The hydraulic power pack needs two supports across the robot's tub; please design the one piece that serves as both. The tub's inner walls stand 216 mm either side of the middle.

The pack's foot is 12 mm thick. On each support it has two 11 mm holes for M10, at 150 and 195 mm right of the middle. The motor overhangs to the left, so each support takes 140 N down plus a tilting moment of 23 N m at those holes.

Measured from the foot's underside and the line of the holes, an oil tank lies 30 mm below and its wall stands 21 mm behind. The place is dry but may see oil and bilge water. We need 80 a year.

This is a short beam with a small load, so a length of S355 flat bar does it. It is sawn to 431.7 mm, which leaves 0.15 mm at each wall for fitting and welding.

The section is 25 wide and 20 high. The height gives a 30 mm M10 bolt 18 mm of thread below the 12 mm foot, so no nut has to be held over the tank. It also leaves 10 mm of air above the tank, and the half width of 12.5 clears the tank's wall by 8.5.

Bending peaks at the inner hole, at about 24 N m. With 15 mm of width left beside the hole, that is 24 MPa. The two M10 holes are drilled and tapped after the bar is welded in, so that weld shrinkage can't shift them from the pack's feet. Paint goes on with the hull.

CAD program (build123d, mm):

```python
"""Pack bearer. z = 0 is its underside, so the pack's foot stands on z = 20; y = 0 is the line of the holes, and -x is right."""

from build123d import *

TUB_W = 440
SHELL_T = 4
FIT_UP = 0.15  # gap at welded seams
BAR_W, BAR_H = 25, 20  # flat bar: width, height
PACK_FOOT_XS = (-195, -150)
TUB_IN = TUB_W / 2 - SHELL_T
UP = (Align.CENTER, Align.CENTER, Align.MIN)
length = 2 * (TUB_IN - FIT_UP)
bolts = PACK_FOOT_XS

with BuildPart() as bar:
    Box(length, BAR_W, BAR_H, align=UP)
    with Locations(*[(x, 0) for x in bolts]):
        Hole(5)  # M10

result = bar.part
```
